Needed: the first gear on the motor shaft of a toy car's wheel drive. Distances run along the shaft from the motor's front face.

- Shaft: 0.8 mm in diameter, 3.2 mm long.
- It drives a polyamide wheel of 32 teeth, module 0.3, 20 degrees, profile shift -0.4, whose axis is 6.15 mm away. That wheel's teeth lie from 1.35 to 2.65 mm.
- Free room: a round of 2.3 mm radius, from 0.9 to 6.9 mm.
- Duty: 24,000 rpm with 0.11 mN m, and 0.33 mN m at stall, in both directions.
- It is put on by hand with a simple press and must end up in the right place without a gauge.
- Greased and covered, 0 to 35 °C. 200,000 a year.

The centre distance calls for nine teeth, since 0.3 × (9 + 32) / 2 = 6.15 mm. So few teeth would be undercut, so I shift the profile by +0.4, which also matches the wheel. The root circle becomes 2.19 mm and leaves 0.72 mm of plastic round the bore.

I cut the tips back a little, to 3.45 mm across. They then clear the wheel's roots by 0.12 mm.

Moulded acetal runs well against polyamide, and the tooth force is small: 0.33 / 1.35 = 0.24 N at stall.

The bore is 0.75 mm for the 0.8 mm shaft, with a cone at its mouth. It is blind and 2.1 mm deep, so its floor meets the shaft's tip and sets the place. The gear is 2.7 mm long and overlaps the wheel's teeth at both ends.

CAD program (build123d, mm):

```python
"""Pinion. z = 0 is its open end, 1.1 mm in front of the motor's front face; z points away from the motor."""

from math import atan2, cos, degrees, pi, radians, sqrt, tan
from build123d import *

SIDES = (1, -1)  # left, right
DRAFT = 0.6
RIB = 0.8
MODULE = 0.3
PINION_TEETH = 9
SHIFT = 0.4
BOX_X = (35, 41)
END_PLAY = 0.15
GEAR_X = BOX_X[0] + END_PLAY
PINION_L = 2.7
DRIVE_SHAFT = (0.8, 3.2)
DRIVE_X = BOX_X[0] - RIB - 0.1  # the motor's front face
PINION_X = GEAR_X + 0.05


def rod(start, end, d):
    way = Vector(end) - Vector(start)
    return Solid.make_cylinder(d / 2, way.length, Plane(start, z_dir=way))


def post(x, y, z0, z1, d, draft=DRAFT):
    """A round pin of diameter d at z0 that narrows toward z1 (widens, with a negative draft)."""
    return Solid.make_cone(d / 2, d / 2 - abs(z1 - z0) * tan(radians(draft)), abs(z1 - z0), Plane((x, y, z0), x_dir=(0.6, 0.8, 0), z_dir=(0, 0, z1 - z0)))


def teeth(count, shift):
    """An involute gear's outline, 20 degrees, with a tooth on +x; a pinion's tips are cut back."""
    pitch, alpha = MODULE * count / 2, radians(20)
    base, root, tip = pitch * cos(alpha), pitch - MODULE * (1.25 - shift), pitch + MODULE * (shift + (0.85 if shift > 0 else 1))
    involute = lambda r: (t := sqrt(max(r * r / base / base - 1, 0))) - atan2(t, 1)
    half = lambda r: (pi / 2 + 2 * shift * tan(alpha) - 0.05) / count + involute(pitch) - involute(r)
    start, edges = max(base, root), []
    for k in range(count):
        at = lambda r, angle: Vector(r, 0).rotate(Axis.Z, degrees(angle) + 360 * k / count)
        for way in SIDES:
            edges.append(Edge.make_three_point_arc(*(at(r, way * half(r)) for r in (start, (2 * start + tip) / 3, tip))))
            edges.append(Edge.make_line(at(root, way * half(start)), at(start, way * half(start))))
        edges += [Edge.make_line(at(tip, -half(tip)), at(tip, half(tip))), Edge.make_line(at(root, half(start)), at(root, 2 * pi / count - half(start)))]
    face = Face(Wire(edges))
    return face if face.normal_at().Z > 0 else -face


def press_bore(d, depth):
    """A blind bore from z = 0, with a lead-in. Its floor stops on the shaft's tip."""
    return rod((0, 0, 0), (0, 0, depth), d).fuse(post(0, 0, 0, 0.3, d + 0.25, 30))


with BuildPart() as pinion:
    extrude(teeth(PINION_TEETH, SHIFT), PINION_L)
    add(press_bore(DRIVE_SHAFT[0] - 0.05, DRIVE_X + DRIVE_SHAFT[1] - PINION_X), mode=Mode.SUBTRACT)

result = pinion.part
```
